Housing (roof, sides, rear) for four plug-in modules on an indoor switch board; 100,000 yearly. Millimetres: x 0 front edge, y 0 middle, z 0 board.

Bays: 14.0 wide, pitch 14.25, to x 49, z 9.45.
Board holes, 1.05, unsoldered: four at 10 steps from x 12.025 (y 28.5) and x 17.025 (y −28.5); at x 49.125, y −21.375, −11.925, −2.325, 7.125, 16.575, 26.175.
Floor: top z 0.5, to x 34; 4-wide ears outside at x 8/17/27 (+y), 8/22/32 (−y), windows 2.4×2.2 at z 6.45. 1.9-long slots at side holes pull 18 N forward.
Partitions at y 0, ±14.25: 0.25 thick; roof tabs 2.5 wide, x 7.9/19.9/31.9/43.9, first folded +y; rear lug 2 high.
Each bay: sink pad x 21.4–46.8, 10.3 wide; sink front x 13, lift 0.5, dragged both ways. Clip, 10 N upward: toe 4.2×0.2 at x 11.5, z 10; rear windows 2.2 square, y ±4, z 2.9.

Roof, sides and rear fold from one strip of half-hard nickel silver, 0.25 thick, in a progressive die. It bends to an inside radius of 0.25. The pins are eyes 1.2 wide, which close in the 1.05 holes and hold without solder. Feet 1.8 wide stand on the board and take the floor's pull: 18 N on 0.25 × 0.25 is 288 MPa, under the yield of 450.

Each sink window is 26 × 10.5, so the pad has 0.2 of play across. Its rear edge stops the sink one way. A tab 1.2 high, 0.15 before the sink, stops it the other way and still overlaps it at a lift of 0.5.

Lances 2 mm square, raised 10 degrees, stand 0.35 proud. Those on the sides point up and hold the floor's ears; those on the rear point down and hold the clips. A bridge in the roof leaves 0.4 under it for each toe. The rear wall's flaps lap 2.1 over the sides and cover the corners.

The part in FreeCAD (millimetres):

```python
"""Shell."""

import FreeCAD as App
import Part
from FreeCAD import Vector
from math import cos, radians, sin, tan

PORTS, PITCH = 4, 14.25
T, R = 0.25, 0.25  # sheet, inside bend radius
BAY_H, BAY_L = 8.95, 49.0
FLOOR_Z = 0.5  # top of the floor
ROOF_Z = FLOOR_Z + BAY_H
TOP = ROOF_Z + T
SIDE_Y = PORTS * PITCH / 2  # middle of a side wall
REAR_X = BAY_L + T / 2  # middle of the rear wall
PORT_YS = [(i - (PORTS - 1) / 2) * PITCH for i in range(PORTS)]
DIVIDER_YS = [y + PITCH / 2 for y in PORT_YS[:-1]]
PLAY = 0.05  # a side, round tabs
PIN_PITCH = 10
PIN_XS = {s: [REAR_X - first + PIN_PITCH * i for i in range(4)] for s, first in ((1, 37.1), (-1, 32.1))}  # by side; the dividers as +y
REAR_PIN_YS = [y + dy for y, dys in zip(PORT_YS, [(0,), (-4.8, 4.8)] * 2) for dy in dys]
PIN_L, PIN_W, PIN_NECK, PIN_TIP, PIN_R = 2.4, 1.35, 0.8, 0.4, 1.2  # 1.2 over the rounded flanks
NECK_L, EYE_Z, EYE_L, EYE_W = 0.2, -1.05, 1.4, 0.5
STANDOFF_W = 1.8
PIN_SIDE = [(PIN_NECK / 2, 0), (PIN_NECK / 2, -NECK_L), (PIN_W / 2, EYE_Z), (PIN_TIP / 2, -PIN_L)]
WINDOW_X, WINDOW_L, WINDOW_W = 34, 26, 10.5
ROOF_L, ROOF_Y = BAY_L - R, SIDE_Y - T / 2 - R  # the roof's flat, up to its bends
RELIEF = 0.25  # beside bends
FLAP_L, FLAP_H = 2.5, ROOF_Z - R - RELIEF  # the rear wall's flaps lap over the side walls and shut the corners
LANCE_W, LANCE_L, LANCE_RISE = 2, 2, 10  # catches, 0.35 proud
SIDE_LANCE_Z, REAR_LANCE_Z = 5.5, 3.8  # their roots: rising for the floor, hanging for the clips
BRIDGE_X, BRIDGE_L, BRIDGE_W, BRIDGE_H = 11.5, 5.6, 0.7, 0.65  # over the clips' front toes
STOP_W, STOP_H, STOP_SLIT, STOP_PLAY = 1.3, 1.2, 0.3, 0.15  # a tab before each sink, higher than any lift
FLOOR_R = 2 * T  # inside bend radius
EAR_W = 4
EAR_XS = {s: [8, *[x + PIN_PITCH / 2 for x in xs[:2]]] for s, xs in PIN_XS.items()}
FLOOR_L = EAR_XS[-1][-1] + EAR_W / 2  # open behind this for the host's connectors (SFF-8083)
TAB_XS, TAB_W = [7.9 + 12 * i for i in range(4)], 2.5
SLOT_W, SLOT_EXTRA = T + 2 * PLAY, 0.4
FOLD_SLOT_W = 2 * T  # wider toward the fold, for its radius
LUG_H = 2  # in a slit of the rear wall
SINK_X = 13
REAR_TONGUE_Y = 4
SHELL_LINE = [
    Vector(0, -SIDE_Y, FLOOR_Z),
    Vector(0, -SIDE_Y, TOP - T / 2),
    Vector(0, SIDE_Y, TOP - T / 2),
    Vector(0, SIDE_Y, FLOOR_Z),
]
FLAP_LINE = [
    Vector(REAR_X - FLAP_L, -SIDE_Y - T, 0),
    Vector(REAR_X, -SIDE_Y - T, 0),
    Vector(REAR_X, SIDE_Y + T, 0),
    Vector(REAR_X - FLAP_L, SIDE_Y + T, 0),
]
STOP_X = SINK_X - STOP_PLAY - T / 2
STOP_ROOT = STOP_X - R - T / 2
STOP_LINE = [
    Vector(STOP_ROOT - T, -STOP_W / 2, TOP - T / 2),
    Vector(STOP_X, -STOP_W / 2, TOP - T / 2),
    Vector(STOP_X, -STOP_W / 2, TOP + STOP_H),
]
STOP_GAP_L = STOP_H + 2 * T + STOP_SLIT  # the opening that the tab is cut from


def bent(line, width, r=R, t=T):
    """Bent sheet about its middle line, extruded by the vector width."""
    edges = []
    # up the one side of the line, then back along the other
    for points in (line, line[::-1]):
        ways = [(b - a).normalize() for a, b in zip(points, points[1:])]
        sides = [w.cross(width).normalize() * (t / 2) for w in ways]
        start = points[0] + sides[0]
        edges.append(Part.LineSegment(points[0] - sides[0], start))
        for corner, w1, w2, s1, s2 in zip(points[1:], ways, ways[1:], sides, sides[1:]):
            angle = w1.getAngle(w2)
            reach = (r + t / 2) * tan(angle / 2)
            a = corner - w1 * reach + s1
            b = corner + w2 * reach + s2
            rise = (b - a).Length / 2 * tan(angle / 4)
            middle = (a + b) * 0.5 + (w1 - w2).normalize() * rise
            edges += [Part.LineSegment(start, a), Part.Arc(a, middle, b)]
            start = b
        edges.append(Part.LineSegment(start, points[-1] + sides[-1]))
    return Part.Face(Part.Wire([e.toShape() for e in edges])).extrude(width)


def block(length, width, height):
    """A box about the origin."""
    return Part.makeBox(length, width, height, Vector(-length / 2, -width / 2, -height / 2))


def slot(length, width):
    """A round-ended slot along x, through a sheet that lies on z = 0."""
    x, r = (length - width) / 2, width / 2
    edges = [
        Part.LineSegment(Vector(-x, -r, 0), Vector(x, -r, 0)),
        Part.Arc(Vector(x, -r, 0), Vector(x + r, 0, 0), Vector(x, r, 0)),
        Part.LineSegment(Vector(x, r, 0), Vector(-x, r, 0)),
        Part.Arc(Vector(-x, r, 0), Vector(-x - r, 0, 0), Vector(-x, -r, 0)),
    ]
    return Part.Face(Part.Wire([e.toShape() for e in edges])).extrude(Vector(0, 0, T))


def eye_pin():
    """A pin below z = 0, in a sheet whose middle plane is y = 0."""
    outline = [Vector(-u, -T / 2, z) for u, z in PIN_SIDE] + [Vector(u, -T / 2, z) for u, z in PIN_SIDE[::-1]]
    pin = Part.Face(Part.makePolygon(outline + outline[:1])).extrude(Vector(0, T, 0))
    flanks = [e for e in pin.Edges if abs(e.CenterOfMass.x) > PIN_W / 2 - 1e-4]
    eye = slot(EYE_L, EYE_W)
    eye = eye.rotated(Vector(0, 0, 0), Vector(0, 1, 0), 90).rotated(Vector(0, 0, 0), Vector(0, 0, 1), 90)
    return pin.makeFillet(PIN_R, flanks).cut(eye.translated(Vector(0, -T / 2, EYE_Z)))


def wall_foot(end, pin_xs):
    """What a side wall or divider has below the floor's top: skirt, standoffs and pins."""
    skirt = Part.makeBox(end - FLOOR_L - PLAY, T, FLOOR_Z, Vector(FLOOR_L + PLAY, -T / 2, 0))
    standoff = Part.makeBox(STANDOFF_W, T, FLOOR_Z, Vector(-STANDOFF_W / 2, -T / 2, 0))
    pin = eye_pin()
    return skirt.fuse([part.translated(Vector(x, 0, 0)) for x in pin_xs for part in (standoff, pin)])


def lance():
    """A catch that rises along x out of a wall whose middle plane is z = 0."""
    line = [(-T, 0), (0, 0), (LANCE_L * cos(radians(LANCE_RISE)), LANCE_L * sin(radians(LANCE_RISE)))]
    return bent([Vector(x, -LANCE_W / 2, z) for x, z in line], Vector(0, LANCE_W, 0))


def bridge():
    """Outside of a bridge along y, on a face at z = 0."""
    outline = [
        Vector(-BRIDGE_W / 2, -BRIDGE_L / 2, 0),
        Vector(-BRIDGE_W / 2, BRIDGE_L / 2, 0),
        Vector(-BRIDGE_W / 2, BRIDGE_L / 2 - BRIDGE_H, BRIDGE_H),
        Vector(-BRIDGE_W / 2, -BRIDGE_L / 2 + BRIDGE_H, BRIDGE_H),
    ]
    return Part.Face(Part.makePolygon(outline + outline[:1])).extrude(Vector(BRIDGE_W, 0, 0))


# roof and side walls, notched for the floor's ears
shell = bent(SHELL_LINE, Vector(ROOF_L, 0, 0))
notch = block(EAR_W + 4 * PLAY, 2 * T, 2 * (FLOOR_Z + FLOOR_R))
for s in (-1, 1):
    shell = shell.fuse(wall_foot(ROOF_L, PIN_XS[s]).translated(Vector(0, s * SIDE_Y, 0)))
    shell = shell.cut([notch.translated(Vector(x, s * SIDE_Y, 0)) for x in EAR_XS[s]])

# rear wall, with its flaps, its pins and the slits for the dividers
rear_line = [
    Vector(ROOF_L - 1, -ROOF_Y, TOP - T / 2),
    Vector(REAR_X, -ROOF_Y, TOP - T / 2),
    Vector(REAR_X, -ROOF_Y, 0),
]
shell = shell.fuse(bent(rear_line, Vector(0, 2 * ROOF_Y, 0)))
relief = block(2 * (R + RELIEF), T + 2 * (R + RELIEF), 2 * (R + RELIEF))
shell = shell.cut([relief.translated(Vector(BAY_L, s * SIDE_Y, ROOF_Z)) for s in (-1, 1)])
shell = shell.fuse(bent(FLAP_LINE, Vector(0, 0, FLAP_H)))
rear_pin = eye_pin().rotated(Vector(0, 0, 0), Vector(0, 0, 1), 90)
shell = shell.fuse([rear_pin.translated(Vector(REAR_X, y, 0)) for y in REAR_PIN_YS])
slit = block(2 * T, SLOT_W, 2 * (LUG_H + PLAY))
shell = shell.cut([slit.translated(Vector(REAR_X, y, 0)) for y in DIVIDER_YS])

# windows and stops for the sinks, slots for the dividers' tabs
window = block(WINDOW_L, WINDOW_W, T)
stop_gap = block(STOP_GAP_L, STOP_W + 2 * STOP_SLIT, T)
fold_slot = slot(TAB_W + FOLD_SLOT_W, FOLD_SLOT_W)
tab_slot = slot(TAB_W + SLOT_EXTRA, SLOT_W)
openings = [window.translated(Vector(WINDOW_X, y, ROOF_Z + T / 2)) for y in PORT_YS]
openings += [stop_gap.translated(Vector(STOP_ROOT + STOP_GAP_L / 2, y, ROOF_Z + T / 2)) for y in PORT_YS]
openings += [fold_slot.translated(Vector(TAB_XS[0], y + (FOLD_SLOT_W - SLOT_W) / 2, ROOF_Z)) for y in DIVIDER_YS]
openings += [tab_slot.translated(Vector(x, y, ROOF_Z)) for x in TAB_XS[1:] for y in DIVIDER_YS]
shell = shell.cut(openings)
stop = bent(STOP_LINE, Vector(0, STOP_W, 0))
shell = shell.fuse([stop.translated(Vector(0, y, 0)) for y in PORT_YS])

# catches for the floor and for the clips' rear walls
catch_places = [
    App.Placement(
        Vector(x, s * SIDE_Y, SIDE_LANCE_Z),
        App.Rotation(Vector(0, 0, 1), Vector(s, 0, 0), Vector(0, s, 0)),
    )
    for s in (-1, 1)
    for x in EAR_XS[s]
] + [
    App.Placement(
        Vector(REAR_X, y + s * REAR_TONGUE_Y, REAR_LANCE_Z),
        App.Rotation(Vector(0, 0, -1), Vector(0, 1, 0), Vector(1, 0, 0)),
    )
    for y in PORT_YS
    for s in (-1, 1)
]
gap = Part.makeBox(LANCE_L, LANCE_W, T, Vector(0, -LANCE_W / 2, -T / 2))
catch = lance()
shell = shell.cut([gap.transformed(place.toMatrix()) for place in catch_places])
shell = shell.fuse([catch.transformed(place.toMatrix()) for place in catch_places])

# bridges for the clips' toes, hollow underneath
shell = shell.fuse([bridge().translated(Vector(BRIDGE_X, y, TOP)) for y in PORT_YS])
shell = shell.cut([bridge().translated(Vector(BRIDGE_X, y, TOP - T)) for y in PORT_YS])

result = shell.removeSplitter()
Part.show(result)
```
